At the back of a robot's elbow, plugs join the main harness to the leads of four motors. They need a housing that keeps out dust and splashes (IP54) and bears a fitter's pull on the cables.

Datum: the forearm's roll axis on the cap's seating plane; x across, y up, z backward.
- Elbow: tapped M5 at x = ±41, y = 56.5 and -35.5.
- Plugs: within x = ±32, y = 36 to 59, up to z = 22. Leads arch over the middle to z = 52.6.
- Leads leave backward through cable glands: M20 at (18, -26), M12 at (-10, -22) and (-29, -14), all with 1.5 mm pitch.
- A guard for the leads bolts to the side at x = 48 with two M4 screws, at y = -24, z = 20 and 45.
- A motor's plate comes to x = -51.9.

Yearly need: 300.

The arching leads set the depth: the inside is 54 mm deep and clears them by 1.4 mm. A deep box with threads in its roof and side suits a sand casting in A356, which is light at the end of the arm and needs no die for 300 a year.

Outside it is 99 by 113 mm as milled, which stops about 1 mm short of the motor's plate. The walls are 5 mm or more, with at least 1.2 degrees of draft where they stay as cast.

The roof is 6 mm thick, which gives each gland four turns of thread. The side toward the guard is milled flat at x = 48, and its M4 threads go through about 6 mm of wall.

Solid pillars in the corners take the long M5 screws. They carry the clamping force straight down to the rim, and leave 5 mm of metal between each hole and the inside. The rim is milled flat for a gasket.

The model, in CadQuery:

```python
"""Elbow cap."""

import cadquery as cq

STOCK, DRAFT = 3, 1.2  # machining stock and draft of the castings
PITCH = {3: 0.5, 4: 0.7, 5: 0.8, 6: 1, 8: 1.25, 10: 1.5, 12: 1.75}
CLEARANCE = {3: 3.4, 4: 4.5, 5: 5.5, 6: 6.6, 8: 9, 10: 11, 12: 13.5}
GLAND_PITCH = 1.5

CAP_SIZE, CAP_MIDDLE, CAP_HIGH, CAP_WALL, CAP_SCREWS = (102, 113), 10.5, 60, 5, (41, 46)
CAP_OUTLETS = [(20, 12, (18, -26)), (12, 6, (-10, -22)), (12, 5, (-29, -14))]  # gland, cable and place: both leads of motor 3, motor 4, encoder 4
GUARD_SCREWS = [(-24, 20), (-24, 45)]
CAP_SIDE = CAP_SIZE[0] / 2 - 3


def cap_pocket(less):
    """Its inside, with a pillar for each corner screw and a thicker wall for the guard's screws."""
    x, y, high = CAP_SCREWS[0] - 8 - less, CAP_SCREWS[1] - 8 - less, CAP_SIZE[1] / 2 - CAP_WALL - 0.5 - less
    right = CAP_SIZE[0] / 2 - CAP_WALL - 3 - less
    left = CAP_SIZE[0] / 2 - CAP_WALL - 0.5 - less
    upper = [(right, y), (x, y), (x, high), (-x, high), (-x, y), (-left, y)]
    points = upper + [(u, -v) for u, v in upper[::-1]]
    pillars = cq.selectors.BoxSelector((-x - 1, -y - 1, -1), (x + 1, y + 1, 1))
    return (
        cq.Sketch()
        .polygon([*points, points[0]])
        .vertices(-pillars)
        .fillet(4)
        .reset()
        .vertices(pillars)
        .fillet(5)
        .reset()
    )


def cap_form():
    """The cap behind axis 4, over the sockets at which the main harness ends."""
    middle = cq.Workplane("XY", origin=(0, CAP_MIDDLE, -STOCK))
    room = middle.placeSketch(
        cap_pocket(0),
        cap_pocket(1.8).moved(cq.Location(cq.Vector(0, 0, CAP_HIGH - CAP_WALL - 1 + STOCK))),
    ).loft(ruled=True)
    return (
        middle.placeSketch(cq.Sketch().rect(*CAP_SIZE).vertices().fillet(12))
        .extrude(CAP_HIGH + STOCK + 2, taper=DRAFT)
        .faces(">Z")
        .edges()
        .fillet(3)
        .cut(room)
    )


def make_elbow_cap():
    # rim, back and side
    faces = (
        cq.Workplane("XY")
        .box(200, 200, CAP_HIGH, centered=(False, True, False))
        .translate((CAP_SIDE - 200, CAP_MIDDLE, 0))
    )
    cap = cap_form().intersect(faces)

    # screws
    cap = (
        cap.copyWorkplane(cq.Workplane("XY", origin=(0, CAP_MIDDLE, CAP_HIGH)))
        .rarray(2 * CAP_SCREWS[0], 2 * CAP_SCREWS[1], 2, 2)
        .hole(CLEARANCE[5])
    )

    # glands
    for size, _, at in CAP_OUTLETS:
        cap = (
            cap.copyWorkplane(cq.Workplane("XY", origin=(0, 0, CAP_HIGH)))
            .pushPoints([at])
            .hole(size, CAP_WALL + 1 + 2 * GLAND_PITCH)
        )

    # guard screws
    return (
        cap.copyWorkplane(cq.Workplane("YZ", origin=(CAP_SIDE, 0, 0)))
        .pushPoints(GUARD_SCREWS)
        .hole(4, 8 + 2 * PITCH[4])
    )


result = make_elbow_cap()
```
